An autosampler stands its tube racks in a removable liner that catches spills. 500 are needed a year.

Datum: the base pan's floor, z = 0; x forward from the housing's front, y from the pan's centre line.

- Pan: side walls with inner faces at y = ±227, outer faces at ±230, 21 high. Front lip from x = 322 to 325, 11.5 high. Two posts, 4.2 across and 11 high, at x = -6, y = ±150, keep the liner from sliding back. Two foot nuts, 7.9 across, stand under the liner at x = 303, y = ±208; their screws end 2.8 above the floor.
- The liner must draw out forwards over the lip.
- Four racks, centred at x = 191, y = ±54 and ±162, about 1.4 kg each when full. Each stands on two runners 200 long and 6 wide, whose outer faces are 52 from the rack's centre.
- A tube holder with a footprint of 54 x 436, centred at x = 39, y = 0.
- Ten conical tube tips at x = 38, from y = -156 at a pitch of 39.5.
- Hold 1 litre of spilt dilute acid.

Dilute acid and a wide, shallow shape suit 2 mm polypropylene, vacuum formed over one tool. At 500 a year that tool is cheap enough.

The walls have 4° of draft and the floor's edge is rounded. A flat rim reaches over the pan's sides and front, so drips can't fall into the gap between tray and pan. It ends flush with the pan's outer faces and has no raised edge, so a drip on the rim itself can still run off outside. The basin is 18 mm deep and about 320 x 447 mm, or 2.5 litres.

Channels 4.3 mm deep take the runners. Neighbouring racks share one 18 mm wide, since their two runners span 16. Forming thins the sheet there to about 1.7 mm, but the undersides stand on the pan, so the racks' weight goes straight down. Ahead of the channels the underside is 4 mm up, and clears the foot nuts' screws by 1.2 mm. Square dimples of 11 mm seat the ten tube tips, and a recess 1 mm deep locates the tube holder. Similar shallow panels lie under the racks.

The outer walls leave under 3 mm of total play between posts and lip, enough to tilt the front up and draw the tray out.

The model, in build123d:

```python
"""Tray. Origin: on the pan's floor, below the housing's front. The racks' runners stand in its channels."""

from build123d import *

SIDES = (-1, 1)
BASE_Y = 12
BASE_W = 460
TRAY_BACK, TRAY_FRONT, TRAY_T, TRAY_H, TRAY_FLOOR = -8, 325, 2, 24, 6
TRAY_RIM, TRAY_DRAFT, TRAY_CORNER = 6, 4, 6
THINNED = 0.85  # share of the wall that forming leaves in the channels
RACK_X, RACK_PITCH = 191, 108
RACK_Y = [(k - 1.5) * RACK_PITCH for k in range(4)]
CHANNEL_W, CHANNEL_L, PANEL_W, PANEL_DEEP = 18, 204, 78, 1
STANDARDS_L = 436
STANDARDS_X = (12, 66)
STANDARD_X = 38
STANDARD_Y = -144
STANDARD_PITCH = 39.5
STANDARD_SPOTS = [(STANDARD_X, STANDARD_Y - BASE_Y + k * STANDARD_PITCH) for k in range(10)]
DIMPLE = 11  # seats the tip of a tube
RACK_FOOT = TRAY_FLOOR - THINNED * TRAY_T


def patch(u, v, radius=0, mode=Mode.ADD):
    """A rectangle in the open sketch, from u[0] to u[1] and v[0] to v[1]."""
    with Locations((sum(u) / 2, sum(v) / 2)):
        if radius:
            RectangleRounded(abs(u[1] - u[0]), abs(v[1] - v[0]), radius, mode=mode)
        else:
            Rectangle(abs(u[1] - u[0]), abs(v[1] - v[0]), mode=mode)


def tray_form(skin):
    """The room in the tray, grown by skin: 0 gives the forming tool, before it is enlarged by the 1 to 2% that polypropylene shrinks; the wall thickness gives the outside."""
    middle, length = (TRAY_BACK + TRAY_FRONT) / 2, TRAY_FRONT - TRAY_BACK
    floor = TRAY_FLOOR - skin
    edge = 2 * RACK_PITCH - CHANNEL_W / 2
    channels = [(RACK_X, k * RACK_PITCH, CHANNEL_L, CHANNEL_W) for k in (-1, 0, 1)] + [(RACK_X, s * (edge + 5), CHANNEL_L, 10) for s in SIDES]
    channels += [(x, y, DIMPLE, DIMPLE) for x, y in STANDARD_SPOTS]
    panels = [(RACK_X, y, CHANNEL_L, PANEL_W) for y in RACK_Y]
    panels.append((sum(STANDARDS_X) / 2, 0, STANDARDS_X[1] - STANDARDS_X[0] + 1.2, STANDARDS_L + 3.6))  # locates the tube holder
    with BuildPart() as form:
        with BuildSketch(Plane.XY.offset(TRAY_H)):
            with Locations((middle, 0)):
                RectangleRounded(length - 2 * (TRAY_RIM - skin), BASE_W - 2 * (TRAY_RIM - skin), TRAY_CORNER + skin)
        extrude(amount=floor - TRAY_H, taper=TRAY_DRAFT)
        fillet(form.edges().group_by(Axis.Z)[0], 2.5 + skin)
        for places, deep, drawn in ((channels, RACK_FOOT - (1 - THINNED) * skin, THINNED * skin), (panels, PANEL_DEEP, THINNED * skin / 2)):
            with BuildSketch(Plane.XY.offset(floor)):
                for x, y, long, wide in places:
                    with Locations((x, y)):
                        RectangleRounded(long + 2 * drawn, wide + 2 * drawn, 3 + drawn)
            extrude(amount=-deep, taper=2 * TRAY_DRAFT)
            if skin:
                fillet(form.edges().filter_by_position(Axis.Z, floor - deep - 0.01, floor - deep + 0.01), min(skin, deep))
    return form.part


with BuildPart() as tray:
    with BuildSketch(Plane.XY.offset(TRAY_H)):
        patch((TRAY_BACK, TRAY_FRONT), (-BASE_W / 2, BASE_W / 2), radius=TRAY_CORNER)
    extrude(amount=-TRAY_T)
    add(tray_form(TRAY_T))
    add(tray_form(0), mode=Mode.SUBTRACT)

result = tray.part
```
